This piece closes a motor's rear, carries the bearing and Hall board, and admits the 6 mm power cable and 11 mm shaft. Millimetres from the shaft axis; z runs rearward from the stack.
- Stack: 56 H7 register, 2 deep; 2.5 pin at (26.2, 17), 4 proud; pegs 2 across at the pin's other quarter turns, 0.25 proud; M3 screws at (17, 26.2) and quarter turns, reaching z 8.6. Outline: 60 cross, 40 arms.
- Sliding bearing 28 × 8 from z 2.5, then 0.5 shim and 25 wave washer, 1.5 high, never below 1.1.
- Winding: radius 17.5 to 26.5, to z 4.8; leads at radius 21.6, to z 10.3.
- Cap at z 15: 56 register; M3 screws at (-17, 26.2) and quarter turns, 7 deep.
- Hall board at z 18.4: M2.5 at radius 20.5; 12, 90, 168°.
- Hood on +y: M2.5 at x ±11.75, z 8. Grommet foot 9 wide, 1.8 deep.
- M3 earth lug.
- 10 N radial, 45 N axial, 100 °C. 20,000 yearly.

So many bosses, seats and openings in one piece point to a die casting in A380 at this volume. Loads are small, so a 2.5 mm floor does, with four ribs 2 mm high.

The bearing hub hangs from that floor into the winding space. Its outside stays within 17 mm of the axis, and the room round it is drafted 2° for the core. One turned bore holds the 28.02 mm sliding seat, a step 0.4 mm behind the shim that saves the wave washer, and a 25.4 mm pocket for the washer.

Spigots of 55.97 mm, 1.6 mm long, centre the bracket on the stack and the cap on the bracket. Three posts 3.4 mm high lift the Hall board off the rear face. One rib widens into an 8 mm pad, giving the earth screw 4.5 mm of metal.

One slide forms the cable window and the 1.8 mm deep grommet seat. The seat is open toward the stack, whose face closes it.

The part in build123d (millimetres):

```python
"""Rear bracket."""

from math import cos, radians, sin, sqrt, tan
from build123d import *

FRAME = 60
ARM = 40
WAIST = 30.4  # axis to the flat at the root of each relief
ARM_R = 3
DRAFT = 0.6  # outside walls of the die castings
CORE_DRAFT = 2  # inside walls
WALL = 2.5
CAST_R = 1  # inside corners
RIB_R = 0.6
FRONT_L = 10
STACK_L = 80  # stacked to height, within half a sheet
REAR_L = 15
REAR_Z = FRONT_L + STACK_L
RIB_W = 2
RIB_H = 2
SCREW_ACROSS = 17
SCREW_OUT = 26.2
M3, M2_5 = 3, 2.5
SPIGOT_D = 55.97
SPIGOT_L = 1.6
ROOM_D = 54
LEAD_IN = 0.4
REAR_BEARING = (12, 28, 8, 17.1)  # 6001-2Z
SEAT_FIT = 0.02  # H7: the bearing's outer ring slides in it
REAR_BEARING_Z = 92.5
TAIL_HOLE_D = 13
SHIM = (27.8, 20, 0.5)  # DIN 988, 20 x 28 d12: outside, bore, thickness
SHIM_TRAVEL = 0.4  # to the step in the rear seat, which keeps the wave washer from being crushed
SHIM_Z = REAR_BEARING_Z + REAR_BEARING[2]
SHIM_STEP_Z = SHIM_Z + SHIM[2] + SHIM_TRAVEL
WAVE_POCKET_D = 25.4
PIN = (2.5, 8, 0.5)  # ISO 8752: across, long, wall
CAP_THREAD_L = 9.5  # the rear pin sits in the plain end of one cap screw's hole
POST_D = 6
POST_H = 3.4
POST_R = 20.5
POST_ANGLES = (12, 90, 168)
EARTH_ANGLE = 315
EARTH_R = 21.6
EARTH_PAD_W = 8
HOOD_L = 15.5
HOOD_SETBACK = 0.5  # from the rear end of the casting that it stands on
HOOD_SCREW_PITCH = 23.5
HOOD_SCREW_Z = 9
HOOD_THREAD_L = 9
SEAT_W = 9  # the grommet's floor, sunk into the casting
SEAT_Z = (1, 5)  # behind the hood's front
POWER_SEAT_DEPTH = 1.8
WINDOW_W = 6.8
WINDOW_END = 13  # behind the hood's front


def polar(r, angle):
    return r * cos(radians(angle)), r * sin(radians(angle))


def turned(x, y, angle):
    c, s = polar(1, angle)
    return x * c - y * s, x * s + y * c


def slope(angle):
    return tan(radians(angle))


QUARTERS = (0, 90, 180, 270)
BODY_SCREWS = [turned(SCREW_ACROSS, SCREW_OUT, a) for a in QUARTERS]
CAP_SCREWS = [turned(-SCREW_ACROSS, SCREW_OUT, a) for a in QUARTERS]
*INTERLOCKS, PIN_PLACE = CAP_SCREWS  # in the stack, the corners that the body screws leave free
POSTS = [polar(POST_R, a) for a in POST_ANGLES]
EARTH = polar(EARTH_R, EARTH_ANGLE)
HOOD_SCREWS = [(side * HOOD_SCREW_PITCH / 2, HOOD_SCREW_Z) for side in (-1, 1)]


def hood_seat(length):
    """A hood's place on the drafted top of a casting of that length."""
    front = length - HOOD_SETBACK - HOOD_L
    return Location((0, FRAME / 2 - front * slope(DRAFT), front), (DRAFT, 0, 0))


def hood_screw_places(seat, height=0):
    return [seat * Location((x, height, z), (-90, 0, 0)) for x, z in HOOD_SCREWS]


def section_corners(inset=0, waist=WAIST):
    half, arm = FRAME / 2 - inset, ARM / 2 - inset
    root = waist * sqrt(2) - arm
    return [turned(x, y, a) for a in QUARTERS for x, y in ((half, arm), (root, arm), (arm, root), (arm, half))]


def body_section(inset=0, waist=WAIST, radius=ARM_R):
    with BuildSketch(mode=Mode.PRIVATE) as section:
        Polygon(*section_corners(inset, waist), align=None)
        fillet(section.vertices(), radius)
    return section.sketch


def drafted(sketch, z, length, angle=DRAFT):
    """The sketch drawn out from that height along z, narrowing by the draft angle."""
    with BuildPart(mode=Mode.PRIVATE) as prism:
        extrude(Plane.XY.offset(z) * sketch, amount=length, dir=(0, 0, 1))
        walls = [face for face in prism.faces() if abs(face.normal_at().Z) < 0.5]
        draft(walls, Plane((0, 0, z), z_dir=(0, 0, length)), angle)
    return prism.part


def turning(*points, radius=0, rounded=()):
    """A half section (r, z) for a revolve about z; the corners listed in rounded get the radius."""
    with BuildSketch(mode=Mode.PRIVATE) as half:
        Polygon(*points, align=None)
        if rounded:
            fillet([half.vertices().sort_by_distance((*points[i], 0))[0] for i in rounded], radius)
    return Plane.XZ * half.sketch


def cable_window(length, seat_depth, seat_start, reach=1):
    """Under the hood of a casting of that length: a seat that the grommet stands on, and the window behind it. Both are drawn out past the top by reach."""
    top = hood_seat(length)
    with BuildPart(mode=Mode.PRIVATE) as window:
        for width, start, end, depth in ((SEAT_W, seat_start, SEAT_Z[1], seat_depth), (WINDOW_W, SEAT_Z[1], WINDOW_END, 2 * WALL)):
            with BuildSketch(Plane(top * Location((0, -depth, (start + end) / 2), (-90, 0, 0)))):
                RectangleRounded(width, end - start, 0.6)
            extrude(amount=depth + reach, taper=-CORE_DRAFT)
    return window.part


def rear_room(stock=0):
    """For the end turns and the leads, round the bearing hub."""
    lean, floor, mouth = slope(CORE_DRAFT), REAR_L - WALL, -SPIGOT_L - stock
    hub_r, hub_z = REAR_BEARING[1] / 2 + WALL, REAR_BEARING_Z - REAR_Z
    with BuildPart(mode=Mode.PRIVATE) as room:
        revolve(turning((0, mouth), (0, hub_z), (hub_r, hub_z), (hub_r + lean * (floor - hub_z), floor),
                        (ROOM_D / 2 - lean * (floor + SPIGOT_L), floor), (ROOM_D / 2 + lean * stock, mouth), radius=CAST_R, rounded=(3, 4)), Axis.Z)
    return room.part


def power_window(reach=1):
    """Its seat is open toward the stack, whose end face closes it."""
    return cable_window(REAR_L, POWER_SEAT_DEPTH, SEAT_Z[0] - 1.5, reach)


def rear_casting(stock=0):
    """The rear bracket before its bores; z = 0 is the face that bears on the stack."""
    lean = slope(CORE_DRAFT)
    floor = REAR_L - WALL
    hub_r = REAR_BEARING[1] / 2 + WALL
    with BuildPart() as bracket:
        add(drafted(body_section(), 0, REAR_L + stock))
        if stock:
            add(drafted(body_section(), 0, -stock))
        for z, way in ((0, -1), (REAR_L, 1)):
            with BuildSketch(Plane.XY.offset(z)):
                Circle(SPIGOT_D / 2 + stock)
            extrude(amount=way * (SPIGOT_L + stock), taper=CORE_DRAFT if stock else 0)

        # Dish inside the cap's spigot, with three posts for the Hall board
        dish = turning((0, REAR_L), (ROOM_D / 2 - 1, REAR_L), (ROOM_D / 2 - 1 + lean * POST_H, REAR_L + POST_H), (0, REAR_L + POST_H), radius=0.8, rounded=(1,))
        revolve(dish, Axis.Z, mode=Mode.SUBTRACT)
        with BuildSketch(Plane.XY.offset(REAR_L)):
            with Locations(*POSTS):
                Circle(POST_D / 2)
        extrude(amount=POST_H + stock, taper=CORE_DRAFT)

        # Ribs and the earth pad on the floor of the room
        add(rear_room(stock), mode=Mode.SUBTRACT)
        middle, span = (hub_r + ROOM_D / 2) / 2, ROOM_D / 2 - hub_r + 1
        with BuildSketch(Plane.XY.offset(floor)):
            with PolarLocations(middle, 4, EARTH_ANGLE):
                Rectangle(span, RIB_W)
            with PolarLocations(middle, 1, EARTH_ANGLE):
                Rectangle(span + 1, EARTH_PAD_W)
        extrude(amount=-RIB_H, taper=CORE_DRAFT)
        fillet(bracket.edges(Select.NEW), RIB_R)
        add(power_window(), mode=Mode.SUBTRACT)
    return bracket.part


seat_r = (REAR_BEARING[1] + SEAT_FIT) / 2
floor, step, hub_z = REAR_L - WALL, SHIM_STEP_Z - REAR_Z, REAR_BEARING_Z - REAR_Z
with BuildPart() as bracket:
    add(rear_casting())
    bore = turning((0, hub_z), (seat_r + LEAD_IN, hub_z), (seat_r, hub_z + LEAD_IN), (seat_r, step),
                   (WAVE_POCKET_D / 2, step), (WAVE_POCKET_D / 2, floor), (TAIL_HOLE_D / 2, floor), (TAIL_HOLE_D / 2, REAR_L), (0, REAR_L))
    revolve(bore, Axis.Z, mode=Mode.SUBTRACT)
    for z, way in ((-SPIGOT_L, 1), (REAR_L + SPIGOT_L, -1)):
        lead = turning((SPIGOT_D / 2 - 2 * LEAD_IN, z - way * LEAD_IN), (SPIGOT_D / 2 + LEAD_IN, z - way * LEAD_IN), (SPIGOT_D / 2 + LEAD_IN, z + 2 * way * LEAD_IN))
        revolve(lead, Axis.Z, mode=Mode.SUBTRACT)
    with Locations(Plane.XY.offset(REAR_L)):
        with Locations(*BODY_SCREWS, *INTERLOCKS, EARTH):
            Hole(M3 / 2, REAR_L)
        with Locations(PIN_PLACE):
            CounterBoreHole(PIN[0] / 2, M3 / 2, CAP_THREAD_L, REAR_L)
    with Locations(Plane.XY.offset(REAR_L + POST_H)):
        with Locations(*POSTS):
            Hole(M2_5 / 2, POST_H + WALL + 1)
    with Locations(*hood_screw_places(hood_seat(REAR_L))):
        Hole(M2_5 / 2, HOOD_THREAD_L)

result = bracket.part
```
